- Locks a motor shaft when clamped between two steel plates with 263 N. It must hold 3.92 N m. Released, it spins at up to 6000 rpm.
- Datum: the shaft axis and the fixed plate's face, z = 0. That plate's bore is 50 mm. The moving plate on the other side has a 33 mm bore.
- The disc slides on a steel hub with 24 involute teeth, module 1.5, 20°, 39 mm over the tips. The teeth end at z = 2.45 mm, and their last 0.8 mm is coned.
- At assembly the hub enters blind from the fixed plate's side.
- Three posts limit the diameter to 59 mm.
- Released play is 0.15 mm in all, held to 0.03 mm without adjustment. The posts' nominal length follows the disc's thickness.
- Dry, 100 °C. 12,000 a year.

Friction pays most at a large radius, so the disc is 58 mm across and rubs only outside 50 mm. Inside that, both faces are sunk 0.25 mm. Otherwise the moving plate would also rub further in, at a smaller radius. A phenolic friction compound with 0.35 on dry steel then holds 2 × 0.35 × 263 × 0.027 = 5.0 N m, at 0.39 MPa.

The compound is hot-pressed with the teeth in place, with 0.8° of draft and 0.12 mm of play a flank. The front face falls away toward the tooth tips by another 0.8 mm and leads the hub in.

That lead costs grip: disc and hub overlap by about 1.45 mm at the pitch circle. At 5 N m the teeth share 278 N. Even if only six carry it, the pressure is about 11 MPa.

The disc is 3 mm thick, and its rim is faced on both sides, since thickness sets the play.

The part in CadQuery (millimetres):

```python
"""Friction disc."""

import math
import cadquery as cq

DISC_T = 3
END_PLATE_BORE = 50
DISC_D = 58
DISC_DRAFT = 0.8
DISC_RELIEF, SPLINE_LEAD = 0.25, 0.8  # only the disc's rim rubs; the teeth of disc and hub are coned where they meet
MODULE, TEETH, SPLINE_PLAY = 1.5, 24, 0.12


def tan(degrees):
    return math.tan(math.radians(degrees))


def turn(point, degrees):
    c, s = math.cos(math.radians(degrees)), math.sin(math.radians(degrees))
    return point[0] * c - point[1] * s, point[0] * s + point[1] * c


def section(contour):
    """Half section of a turned shape."""
    return cq.Workplane("XZ").polyline([(d / 2, z) for d, z in contour]).close()


PITCH_D = MODULE * TEETH


def spline_outline(z, root_d, tip_d, thicker=0):
    """Involute teeth of 20 degrees, the first on +x."""
    base = PITCH_D / 2 * math.cos(math.radians(20))

    def half_angle(r):
        roll = math.acos(min(base / r, 1))
        return math.degrees((math.pi * MODULE / 2 + thicker) / PITCH_D + tan(20) - math.radians(20) - math.tan(roll) + roll)

    radii = [base + (tip_d / 2 - base) * k / 4 for k in range(5)]
    pitch = 360 / TEETH
    outline = cq.Workplane("XY", origin=(0, 0, z)).moveTo(*turn((root_d / 2, 0), -half_angle(base)))
    for k in range(TEETH):
        a = pitch * k
        up, down = ([turn((r, 0), a + side * half_angle(r)) for r in radii] for side in (-1, 1))
        roots = [turn((root_d / 2, 0), a + step) for step in (half_angle(base), pitch / 2, pitch - half_angle(base))]
        outline = (
            outline.lineTo(*up[0])
            .spline(up[1:], includeCurrent=True)
            .threePointArc(turn((tip_d / 2, 0), a), down[-1])
            .spline(down[-2::-1], includeCurrent=True)
            .lineTo(*roots[0])
            .threePointArc(roots[1], roots[2])
        )
    return outline.close().val()


HUB_TIP_D = PITCH_D + 2 * MODULE


def disc_relief(rear):
    """What a face is sunk by inside the rubbing rim. In front it falls on toward the teeth's tips, to lead the hub in."""
    face, way = (DISC_T, -1) if rear else (0, 1)
    floor = [(0, DISC_RELIEF)] if rear else [(HUB_TIP_D + 1.5, DISC_RELIEF), (PITCH_D - 2 * MODULE, DISC_RELIEF + SPLINE_LEAD), (0, DISC_RELIEF + SPLINE_LEAD)]
    contour = [(0, -1), (END_PLATE_BORE + 1, -1), (END_PLATE_BORE - 0.25, DISC_RELIEF), *floor]
    return section([(d, face + way * z) for d, z in contour]).revolve(360, (0, 0, 0), (0, 1, 0))


leans = [(z, 2 * (DISC_T - z) * tan(DISC_DRAFT)) for z in (0, DISC_T)]
disc = section([(0, 0), *[(DISC_D - lean, z) for z, lean in leans], (0, DISC_T)]).revolve(360, (0, 0, 0), (0, 1, 0))
ends = [spline_outline(z, PITCH_D - 1.8 * MODULE + lean, HUB_TIP_D + 0.6 + lean, 2 * SPLINE_PLAY + lean) for z, lean in leans]
disc = disc.cut(cq.Workplane(obj=cq.Solid.makeLoft(ends, True)))
for rear in (False, True):
    disc = disc.cut(disc_relief(rear))

result = disc
```
